An extruder's screw is pushed back by the melt. This part takes that push, and joins the drive to the barrel. Datum: the screw's axis and the top of the feed block.

- Barrel flange: 44 mm diameter, 4 mm thick, lies on the feed block and must be clamped there.
- Screw: a 26 mm collar up to height 7.5, a 15 mm journal for the bearing up to 16.5, then a 14 mm shank.
- Thrust bearing 51102 (15 x 28 x 9 mm) stands on the collar. Only its upper washer, 3 mm thick, may be held; the rest turns.
- Drive: face at height 22, 70 mm diameter, with a pilot 40 mm wide and 1.8 high, and M5 threads on a 41 mm square. Long screws come from below.
- Pellet chute: 28 mm wide, passes under the back. Its roof rises at 50° from a line 24 mm behind the axis. The hopper stands 38 mm behind.
- Thrust: 2,500 N.
- 12 a year.

Bearing, barrel and drive must share one axis, so I mill the part from a block of 6061 and bore the barrel's and bearing's seats in one set-up.

The lower seat for the flange is 3.8 mm deep, 0.2 less than the flange. The long M5 screws therefore clamp the flange, and not the housing, on the feed block. Each takes 2,500 / 4 = 625 N of the thrust.

The bearing's upper washer sits in a 28 mm seat, 3 mm deep. Below it the bore widens to 32 mm, so that the turning washer and the balls touch nothing. Above it a web of 3.5 mm remains under the drive's pilot. In shear it sees 2,500 / (π x 28 x 3.5) = 8 MPa, and about 45 MPa in bending.

The front is round like the drive. The back is square and reaches the hopper, where its underside is cut at 50° to roof the chute.

CAD program (OpenSCAD, mm):

```openscad
// Thrust housing. Clamps the barrel's flange on the feed block; its square back
// roofs the chute. z = 0 lies 70 mm below the feed block's top, and the back
// looks toward +y.

$fn = 96;
eps = 0.01;

CLEAR_5 = 5.5;
LEAD_IN = 0.5;
CRADLE_W = 76;
CRADLE_ZS = [-30, 24];
FEED_H = 46;
BARREL_FLANGE = [44, 4];
THRUST_H = 18;
DRIVE_D = 70;
DRIVE_PILOT = 40;
DRIVE_PILOT_H = 2;
TIE_SCREWS = 41;
BARREL_D = 32;
THRUST_BEARING = [15, 28, 9];
COLLAR = [26, 3];
SHANK_WAY = 18;
CLAMP_GAP = 0.2;
// only the 51102's housing washer is seated; its shaft washer and cage turn in a wider bore
THRUST_WASHER_T = 3;
THRUST_RELIEF_D = 32;
CHUTE = [28, 22];
CHUTE_R = 5.5;
CHUTE_Z = 26;
CHUTE_ANGLE = 50;
CHUTE_L = 114;
FEED_TOP = CRADLE_ZS[1] + FEED_H;
BARREL_TOP = FEED_TOP + BARREL_FLANGE[1];
DRIVE_Z = BARREL_TOP + THRUST_H;
THRUST_Z = BARREL_TOP + 0.5 + COLLAR[1];
THRUST_SEAT_Z = THRUST_Z + THRUST_BEARING[2] - THRUST_WASHER_T;

low = FEED_TOP + CLAMP_GAP;
BACK_R = 10;
FRONT_R = DRIVE_D / 2 - 1;

module disc(d, z0, z1) {
    translate([0, 0, z0])
        cylinder(d = d, h = z1 - z0);
}

// A bored seat with its lead-in; its mouth lies at z = 0 and looks up.
module seat(d, depth) {
    rotate_extrude()
        polygon([
            [0, -depth],
            [d / 2, -depth],
            [d / 2, -LEAD_IN],
            [d / 2 + LEAD_IN + eps, eps],
            [0, eps]
        ]);
}

// The sloping pellet way, whose floor starts at the barrel's inlet.
module chute() {
    translate([0, BARREL_D / 2, CHUTE_Z])
        rotate([CHUTE_ANGLE - 90, 0, 0])
            linear_extrude(CHUTE_L)
                translate([0, -CHUTE[1] / 2])
                    offset(r = CHUTE_R)
                        square([CHUTE[0] - 2 * CHUTE_R, CHUTE[1] - 2 * CHUTE_R], center = true);
}

module outline() {
    hull()
        for (side = [-1, 1]) {
            translate([side * (DRIVE_D / 2 - BACK_R), CRADLE_W / 2 - BACK_R])
                circle(BACK_R);
            translate([side * (DRIVE_D / 2 - FRONT_R), FRONT_R - DRIVE_D / 2])
                circle(FRONT_R, $fn = 192);
        }
}

difference() {
    translate([0, 0, low])
        linear_extrude(DRIVE_Z - low)
            outline();

    translate([0, 0, low])
        mirror([0, 0, 1])
            seat(BARREL_FLANGE[0], BARREL_TOP - low);
    disc(THRUST_RELIEF_D, BARREL_TOP - eps, THRUST_SEAT_Z);
    translate([0, 0, THRUST_SEAT_Z])
        mirror([0, 0, 1])
            seat(THRUST_BEARING[1], THRUST_WASHER_T);
    translate([0, 0, DRIVE_Z])
        seat(DRIVE_PILOT, DRIVE_PILOT_H);
    disc(SHANK_WAY, low - eps, DRIVE_Z + eps);

    for (x = [-1, 1], y = [-1, 1])
        translate([x * TIE_SCREWS / 2, y * TIE_SCREWS / 2, 0])
            disc(CLEAR_5, low - eps, DRIVE_Z + eps);

    chute();
}
```
